Needed: 400 a year of the housing that joins a palletizing robot's tilting wrist axis to its vertical tool axis. Keep it light, because it rides at the arm's end.

Positions from the tilting axis: x forward, y toward the cable side, z up (mm).

- Tilting reducer's output face at y = −45: pilot Ø70, twelve M10 threads on Ø172, Ø10 pin at radius 49. The forearm's rounded end, radius 146, turns beside it.
- Tilting motor on the same axis, seat y = −75, facing −y: pilot Ø110, four M8 on Ø130.
- Tool-axis reducer at x = 300, y = 0, seat z = −195, facing down: body Ø200, twelve M8 on Ø224.
- Above it, a gear on a Ø100 × 10 bearing whose upper face is at z = −118. Its motor, of the same size, stands upright at y = −110 on z = −72.
- The gears run in oil; a Ø66 sleeve passes up through them.
- Cable bracket: two M8, 100 apart along x, about (290, 136, −134).
- Peak torque 5.0 kN m tilting, 2.0 kN m at the tool.

Two crossed axes, a gear room and four drive seats in one light piece call for a casting: A356, sand-cast and aged to T6, then milled.

The tilting reducer's screws pass through 30 mm of metal from the motor side. The well there is Ø198, so 25 mm hardened washers fit on the Ø172 circle. At 48 kN each, twelve screws hold 0.15 × 12 × 48 × 0.086 = 7.4 kN m by friction, against 5.0.

A recess of about 150 mm radius clears the forearm's end. Its floor meets the neck in a 40 mm fillet, which leads the neck's load into the seat.

The gear room is bored Ø200 from below, in line with the bearing seat and the sleeve's seal, so the gear runs true to the reducer. A second seal bore closes the room at the motor's pinion.

The neck is hollowed from below to a 12 mm wall, which saves mass where no seat needs the metal.

CAD program (CadQuery, mm):

```python
"""Wrist housing. Forward is -X here, so the brief's x changes its sign; y and z are the brief's. A5 is the tilting axis, A6 the tool axis."""

import math
import cadquery as cq

WRIST_OUT = 300
DRAFT = 1.5
SLOPE = math.tan(math.radians(DRAFT))
STOCK = 4  # on the machined faces of castings
LEAD_IN = 1
PITCH = {3: 0.5, 4: 0.7, 5: 0.8, 6: 1, 8: 1.25, 10: 1.5, 12: 1.75, 16: 2, 20: 2.5, 24: 3}
CLEAR = {3: 3.4, 4: 4.5, 5: 5.5, 6: 6.6, 8: 9, 10: 11, 12: 13.5, 16: 17.5, 20: 22, 24: 25}
X, Y, Z = cq.Vector(1, 0, 0), cq.Vector(0, 1, 0), cq.Vector(0, 0, 1)
R5_CARRIER, R5_PILOT, R5_OUT = 196, 70, 65
R5_RING_PCD, R5_RING_COUNT, R5_RING_SIZE = 172, 12, 10
R6_BODY = 200
R6_RING_PCD, R6_RING_COUNT, R6_RING_SIZE = 224, 12, 8
DOWEL = 10
DOWEL_SHANK = 12
MOTOR_PILOT, MOTOR_PCD, MOTOR_SCREW = 110, 130, 8
PINION_SLEEVE, PINION_MODULE, PINION_TEETH = 48, 2, 18  # its teeth, 40 across, pass the 48 seal without touching the lip
GEAR_TEETH = 92
GEAR_SEAT = 100  # bearing 6816 C3
GEAR_BEARING_Z = -77
SLEEVE_SEAL = 85
SEAL_W = 8
SEAL_RIM = 20
FOREARM_WALL = 12
A5_SEAT = 20
WRIST_ROWS = [
    (-330, -186, -84, -110, 110, -135, 5, 5, 5), (-250, -190, -78, -126, 104, -132, 4.5, 4.5, 4), (-180, -186, -30, -130, 52, -100, 4, 4, 3),
    (-110, -168, 56, -128, 16, -55, 5, 4.5, 3), (-50, -142, 100, -124, 14, -20, 6, 5, 3), (20, -108, 108, -120, 10, 0, 6, 6, 3)]
WRIST_RIM_D, WRIST_RIM_Y, A5_MOTOR_Y = 236, -135, -75
RECESS_FLOOR, RECESS_FILLET = 3, 40  # round the A5 reducer: the floor below its seat, and the fillet that leads the neck's load into it
RIM_RIB, RIM_RIB_Y, HUB_HOLE = (120, 90, 136, 13), -95, (129, -86)  # rib: spoke, from, to, half its width; hole: angle and height
HUB_D, HUB_TOP, A6_SEAT, WRIST_PAD, HUB_BOSS = 260, -72, -195, (-290, 136, -134), (-382, 113, -134)
CLAMP_SCREWS = 100


def polar(r, angle):
    return r * math.cos(math.radians(angle)), r * math.sin(math.radians(angle))


def circle_of(pcd, count, start=0):
    return [polar(pcd / 2, start + 360 * k / count) for k in range(count)]


def facing(origin, normal):
    """A work plane that looks along normal."""
    normal = cq.Vector(normal)
    across = Y if abs(normal.x) > 0.999 else X
    return cq.Plane(origin, across - normal * across.dot(normal), normal)


def outline(corners):
    """A sketch through corners (u, v) or (u, v, radius)."""
    points = [c[:2] for c in corners]
    sketch = cq.Sketch().polygon(points + points[:1])
    for u, v, radius in (c for c in corners if len(c) > 2):
        sketch = sketch.vertices(cq.selectors.NearestToPointSelector((u, v, 0))).fillet(radius).reset()
    return sketch


def turned(profile, plane=cq.Plane.XY()):
    """A profile of (radius, height), revolved about the plane's normal."""
    upright = cq.Plane(plane.origin, plane.xDir, -plane.yDir)
    return cq.Workplane(upright).placeSketch(outline(profile)).revolve(360, (0, 0, 0), (0, 1, 0))


def ring(bore, d, z0, z1, plane=cq.Plane.XY()):
    return turned([(bore / 2, z0), (d / 2, z0), (d / 2, z1), (bore / 2, z1)], plane)


def seat(d, depth, plane):
    """A bore with its lead-in."""
    return turned([(0, 0), (d / 2 + LEAD_IN, 0), (d / 2, -LEAD_IN), (d / 2, -depth), (0, -depth)], plane)


def boss(d, height, plane, stock=0):
    """A drafted boss whose top, without its stock, lies in the plane."""
    return turned([(0, stock), (d / 2 - 2 * SLOPE * stock, stock), (d / 2 + 2 * SLOPE * height, -height), (0, -height)], plane)


def lug(corners, plane, above, below):
    """An outline on the parting plane, drawn both ways with draft."""
    base = cq.Workplane(plane).placeSketch(outline(corners))
    return base.extrude(above, taper=DRAFT).union(base.extrude(-below, taper=DRAFT))


def rectangle(x0, x1, y0, y1, radius):
    return [(x0, y0, radius), (x1, y0, radius), (x1, y1, radius), (x0, y1, radius)]


def placed(tool, plane, spots):
    return [tool.val().moved(plane.location * cq.Location((u, v, 0))) for u, v in spots]


def drilled(plane, spots, d, depth):
    return placed(ring(0, d, -depth, 0), plane, spots)


def tapped(plane, spots, size, thread, through=False, pitch=None):
    pitch = pitch or PITCH[size]
    d = round(size - pitch + 0.01, 1)
    depth = thread + (0 if through else 3 * pitch)
    steps = [(0, 0), (size / 2, 0), (size / 2, -thread)]
    if depth > thread:
        steps += [(d / 2, -thread), (d / 2, -depth)]
    return placed(turned(steps + [(0, -depth)]), plane, spots)


def section(parting, x, z0, z1, y0, y1, crest, n_top, n_bottom, n_far):
    """The outline across X: z0 to z1 at the parting, y0 to y1 at the height crest. n: 2 an ellipse, 6 nearly square."""
    edges, count = [], 16
    for wide, powers in ((y0 - parting, (n_top, n_bottom)), (y1 - parting, (n_far, n_far))):
        fine = []
        for k in range(401):
            t = k * math.pi / 400
            power, high = (powers[0], z1 - crest) if k <= 200 else (powers[1], z0 - crest)
            c, s = abs(math.cos(t)), abs(math.sin(t)) if 0 < k < 400 else 0
            r = (c ** power + s ** power) ** (-1 / power)
            lean = math.copysign(min(2 * SLOPE * abs(wide), 0.5 * abs(high)), high)
            fine.append(cq.Vector(x, parting + wide * r * s, crest + (high - lean * r * s) * r * c))
        run = [0]
        for a, b in zip(fine, fine[1:]):
            run.append(run[-1] + (b - a).Length)
        points, i = [fine[0]], 0
        for k in range(1, count):
            s = run[-1] * k / count
            while run[i + 1] <= s:
                i += 1
            points.append(fine[i] + (fine[i + 1] - fine[i]) * ((s - run[i]) / (run[i + 1] - run[i])))
        points.append(fine[-1])
        ways = [cq.Vector(0, way * wide, -2 * SLOPE * abs(wide)).normalized() * (run[-1] / count) for way in (1, -1)]
        edges.append(cq.Edge.makeSpline(points, tangents=ways, parameters=list(range(count + 1)), scale=False))
    return cq.Wire.assembleEdges(edges)


def even(rows, count=36):
    """Rows at even steps, on curves that pass through the given ones and never overshoot them."""
    steps = [math.hypot(b[0] - a[0], max(abs(v - u) for u, v in zip(a[1:5], b[1:5]))) for a, b in zip(rows, rows[1:])]
    rates = [[(v - u) / h for u, v in zip(a, b)] for a, b, h in zip(rows, rows[1:], steps)]
    slopes = [rates[0], *([2 * p * q / (p + q) if p * q > 0 else 0 for p, q in zip(a, b)] for a, b in zip(rates, rates[1:])), rates[-1]]
    out = []
    for i in range(count):
        s, k = i * sum(steps) / (count - 1), 0
        while k < len(steps) - 1 and s > steps[k]:
            s, k = s - steps[k], k + 1
        t, h = s / steps[k], steps[k]
        out.append([(1 + 2 * t) * (1 - t) ** 2 * a + t * (1 - t) ** 2 * h * p + t * t * (3 - 2 * t) * b + t * t * (t - 1) * h * q
                    for a, b, p, q in zip(rows[k], rows[k + 1], slopes[k], slopes[k + 1])])
    return out


def body(rows, parting):
    """A smooth solid through rows (x, z0, z1, y0, y1, crest, n top, n bottom, n far side)."""
    return cq.Workplane(obj=cq.Solid.makeLoft([section(parting, *row) for row in even(rows)]))


def inside(rows, wall):
    """The rows of the room within a wall of that thickness."""
    def slope(k, i):
        a, b = rows[max(k - 1, 0)], rows[min(k + 1, len(rows) - 1)]
        return (b[i] - a[i]) / (b[0] - a[0])
    return [(r[0], *(r[i] + wall * math.hypot(1, slope(k, i)) * (1 if i % 2 else -1) for i in range(1, 5)), *r[5:]) for k, r in enumerate(rows)]


def side(y):
    """The plane of a side view: across is X, up is Z."""
    return facing((0, y, 0), -Y)


def spoke(centre, rise, along, across=0):
    """(x, z) on a spoke that rises from the forward direction."""
    c, s = polar(1, rise)
    return centre[0] - c * along + s * across, centre[1] + s * along + c * across


def radial(centre, radius, angle, z):
    way = cq.Vector(*polar(1, angle))
    return facing(X * centre + way * radius + Z * z, way)


CENTRE = [(0, 0)]
PAD_SCREWS = [(-CLAMP_SCREWS / 2, 0), (CLAMP_SCREWS / 2, 0)]


def post(centre, rise, r0, r1, half):
    return [(*spoke(centre, rise, along, across), 10) for along, across in ((r0, -half), (r1, -half), (r1, half), (r0, half))]


GEAR_CENTRES = PINION_MODULE * (PINION_TEETH + GEAR_TEETH) / 2
WRIST_PLANE, A5_MOTOR_PLANE = facing((0, A5_SEAT - R5_OUT, 0), Y), facing((0, A5_MOTOR_Y, 0), -Y)
A6_PLANE = facing((-WRIST_OUT, 0, A6_SEAT), -Z)
HUB_PLANE = facing((-WRIST_OUT, 0, HUB_TOP), Z)
A6_MOTOR_PLANE = facing((-WRIST_OUT, -GEAR_CENTRES, HUB_TOP), Z)
WRIST_PAD_PLANE = facing(WRIST_PAD, Y)
WRIST_GRIP, WELL_D, GEAR_ROOM, PINION_WAY, PINION_WAY_D = WRIST_PLANE.origin.y - A5_MOTOR_Y, 198, 66, 94, PINION_SLEEVE + 4
FILLER = [(-78, 0)]  # fills and vents the A6 gear room
HUB_FLAT = rectangle(-WRIST_OUT - 145, -WRIST_OUT + 66, -190, 145, 10)
WRIST_HOLES = [
    *drilled(A5_MOTOR_PLANE, circle_of(R5_RING_PCD, R5_RING_COUNT, 180 / R5_RING_COUNT), CLEAR[R5_RING_SIZE], WRIST_GRIP),
    *tapped(A5_MOTOR_PLANE, circle_of(MOTOR_PCD, 4, 30), MOTOR_SCREW, 20),
    *drilled(WRIST_PLANE, [(R5_PILOT / 2 + 14, 0)], DOWEL, DOWEL_SHANK),
    *tapped(WRIST_PAD_PLANE, PAD_SCREWS, 8, 20),
    *tapped(A6_PLANE, circle_of(R6_RING_PCD, R6_RING_COUNT, 180 / R6_RING_COUNT), R6_RING_SIZE, 17),
    *tapped(A6_MOTOR_PLANE, circle_of(MOTOR_PCD, 4, 45), MOTOR_SCREW, 20),
    *tapped(HUB_PLANE, FILLER, 10, 18, through=True, pitch=1),
    *tapped(facing(HUB_BOSS, Y), CENTRE, 6, 12),
    *tapped(radial(-WRIST_OUT, HUB_D / 2, *HUB_HOLE), CENTRE, 5, 10),
]


def wrist_blank():
    top, bottom, x = HUB_TOP + 2 * STOCK, A6_SEAT - 1.4 * STOCK, -WRIST_OUT
    r = WRIST_RIM_D / 2
    hub = ring(0, HUB_D, -200, 20, HUB_PLANE).intersect(
        lug([(x - 200, bottom), (x + 200, bottom), (x + 200, top), (x - 200, top)], side(0), 140, 140))
    return (
        body(WRIST_ROWS, 0)
        .union(hub)
        .union(lug([(x - 70, top - 0.5, 8), (x + 70, top - 0.5, 8), (x + 62, -184, 50), (x - 62, -184, 50)], side(0), GEAR_CENTRES + 64, 5))
        .union(lug(rectangle(WRIST_PAD[0] - 69, WRIST_PAD[0] + 69, WRIST_PAD[2] - 37, WRIST_PAD[2] + 37, 12), side(0), 5, WRIST_PAD[1] + STOCK))
        .union(boss(20, 30, facing(HUB_BOSS, Y)))
        .union(lug(post((0, 0), *RIM_RIB), side(0), -RIM_RIB_Y, 5))
        .union(turned([(0, 0), (r + 4, 0), (r, -WRIST_RIM_Y, 6), (0, -WRIST_RIM_Y)], side(0)))
        .cut(turned([(0, STOCK), (WELL_D / 2 + 5, STOCK, 4), (WELL_D / 2 + 9, 80), (0, 80)], A5_MOTOR_PLANE))
    )


def wrist_core():
    """Leaves room for the A5 reducer and the forearm's tip. The rim's rib ends level with the floor, to pass under a gauge cartridge that juts from the reducer's case."""
    parting, (angle, _, tip, half) = -WRIST_PLANE.origin.y, RIM_RIB
    recess = turned([(0, STOCK), (R5_CARRIER / 2 + 2, STOCK), (R5_CARRIER / 2 + 6, -RECESS_FLOOR), (149, -RECESS_FLOOR, RECESS_FILLET),
                     (152, parting), (149, 130), (0, 130)], WRIST_PLANE)
    return recess.union(lug(post((0, 0), angle, R5_CARRIER / 2 + 10, tip + 8, half + 5), side(0), parting + RECESS_FLOOR, 5))


def gear_core():
    """Gear room, oil pocket above it and bore for the sleeve"""
    r, floor = R6_BODY / 2 - STOCK, STOCK - GEAR_ROOM
    pocket = turned([(62, 0), (r - 2, 0), (r - 5, -106, 8), (65, -106, 8)], A6_PLANE).cut(ring(0, 160, -200, 0, A6_MOTOR_PLANE))
    return (
        turned([(0, 60), (r, 60), (r, floor), (32, floor), (32, -180), (0, -180)], A6_PLANE)
        .union(pocket)
        .union(ring(0, 38, STOCK - PINION_WAY, 57, A6_MOTOR_PLANE))
    )


def neck_core():
    """Hollows the neck from below"""
    return (
        body(inside(WRIST_ROWS, FOREARM_WALL)[1:-1], -30)
        .cut(ring(0, HUB_D - 14, -300, 20, A6_PLANE))
        .cut(ring(0, 156, -200, 100, A6_MOTOR_PLANE))
        .cut(ring(0, WRIST_RIM_D, -200, 200, WRIST_PLANE))
        .cut(ring(0, 326, -15, 200, WRIST_PLANE))
        .union(boss(60, 110, facing((-140, -70, -250), -Z)))
    )


part = wrist_blank().cut(wrist_core()).cut(gear_core()).cut(neck_core())
part = part.cut(cq.Workplane("XY", origin=(0, 0, HUB_TOP)).placeSketch(outline(HUB_FLAT)).extrude(40))
part = (
    part.cut(ring(0, R5_CARRIER + 14, 0, 10, WRIST_PLANE))
    .cut(seat(R5_PILOT, 7, WRIST_PLANE))
    .cut(ring(0, WELL_D, 0, 10, A5_MOTOR_PLANE))
    .cut(seat(MOTOR_PILOT, 5, A5_MOTOR_PLANE))
    .cut(ring(0, 44, -40, 0, A5_MOTOR_PLANE))
    .cut(ring(0, 170, 0, 10, WRIST_PAD_PLANE))
)
part = (
    part.cut(ring(0, HUB_D + 6, 0, 20, A6_PLANE))
    .cut(seat(R6_BODY, GEAR_ROOM, A6_PLANE))
    .cut(ring(0, GEAR_SEAT, GEAR_BEARING_Z, 0, A6_PLANE))
    .cut(ring(0, 92, GEAR_BEARING_Z - 2, 0, A6_PLANE))
    .cut(ring(0, 74, -70, 0, HUB_PLANE))
    .cut(seat(SLEEVE_SEAL, SEAL_W, HUB_PLANE))
    .cut(seat(MOTOR_PILOT, 5, A6_MOTOR_PLANE))
    .cut(ring(0, PINION_SLEEVE + SEAL_RIM, -10 - SEAL_W, 0, A6_MOTOR_PLANE))
    .cut(ring(0, PINION_WAY_D, -PINION_WAY, 0, A6_MOTOR_PLANE))
)

result = cq.Workplane(obj=part.val().cut(*WRIST_HOLES).clean())
```
